- First gear of a servo's train, fixed to the motor shaft. One per servo, 2,000 a year.
- Datum: the motor's front face.
- Shaft: 2 mm, ends at 4.6. A hard straight knurl, 2.04 over its crests, runs from 2.6 to 4.4.
- Mating wheel: 48 teeth, module 0.3, 20°, shifted inward by 0.4 module; axis 9 mm away, face from 2.8 to 4.2.
- Room: a 4.8 mm bore round the shaft, closed at 4.9.
- Load: 16 mN m at the peak, up to 34,500 rpm, frequent reversals, greased.

A 9 mm centre distance at module 0.3 leaves 12 teeth for this gear. At 20° so few would be undercut, and avoiding that takes a shift of about 0.3 module. I use 0.4 outward, which also matches the wheel. The tip diameter becomes 4.44 mm, 0.18 clear of the bore all round.

The tooth force is small: 16 mN m at a 1.8 mm radius is 9 N. So the pinion is turned and hobbed from 42CrMo4 and left unhardened, which lets the shaft's knurl bite into its plain 2 mm bore. There is 0.54 mm of steel between bore and tooth root, too little for a keyway or a set screw.

It is 2.1 long and sits from 2.5 to 4.6, covering the wheel's face with 0.3 or more to spare at each end.

The model, in CadQuery:

```python
"""Motor pinion. z = 0 is its end toward the motor, 2.5 above the motor's front face."""

import math
import cadquery as cq


class Gear:
    def __init__(self, module, teeth, shift, backlash):
        self.module = module
        self.teeth = teeth
        self.shift = shift
        self.backlash = backlash


PRESSURE_ANGLE, SHIFT = 20, 0.4
MOTOR_PINION = Gear(0.3, 12, SHIFT, 0.02)
MOTOR_PINION_L = 2.1
MOTOR_SHAFT_D = 2


def tan(angle):
    return math.tan(math.radians(angle))


def polar(r, angle):
    return r * math.cos(math.radians(angle)), r * math.sin(math.radians(angle))


def tip_r(gear):
    return gear.module * (gear.teeth / 2 + 1 + gear.shift)


def root_r(gear):
    return tip_r(gear) - 2.25 * gear.module


def key_r(gear):
    """Where the round root ends and the flank begins, unless the base circle is larger, as it is here."""
    return root_r(gear) + 0.45 * gear.module


def base_r(gear):
    return gear.module * gear.teeth / 2 * math.cos(math.radians(PRESSURE_ANGLE))


def half_tooth(gear, r):
    """Half the angle that an involute tooth covers at radius r."""
    involute = lambda a: math.tan(a) - a
    thickness = gear.module * (math.pi / 2 + 2 * gear.shift * tan(PRESSURE_ANGLE)) - gear.backlash
    pressure = math.acos(min(1, base_r(gear) / r))
    return math.degrees(thickness / (gear.module * gear.teeth) + involute(math.radians(PRESSURE_ANGLE)) - involute(pressure))


def toothed(gear):
    """The outline of a gear with round roots, and a tooth on +x."""
    foot, pitch = max(key_r(gear), base_r(gear)), 360 / gear.teeth
    tip, middle = tip_r(gear), (foot + tip_r(gear)) / 2
    at_foot, at_middle, at_tip = [half_tooth(gear, r) for r in (foot, middle, tip)]
    outline = cq.Workplane("XY").moveTo(*polar(foot, -at_foot))
    for k in range(gear.teeth):
        a = k * pitch
        outline = (
            outline
            .threePointArc(polar(middle, a - at_middle), polar(tip, a - at_tip))
            .threePointArc(polar(tip, a), polar(tip, a + at_tip))
            .threePointArc(polar(middle, a + at_middle), polar(foot, a + at_foot))
            .threePointArc(polar(root_r(gear), a + pitch / 2), polar(foot, a + pitch - at_foot))
        )
    return outline.close()


shaft = cq.Workplane("XY").circle(MOTOR_SHAFT_D / 2).extrude(MOTOR_PINION_L)
pinion = toothed(MOTOR_PINION).extrude(MOTOR_PINION_L).cut(shaft)

result = pinion
```
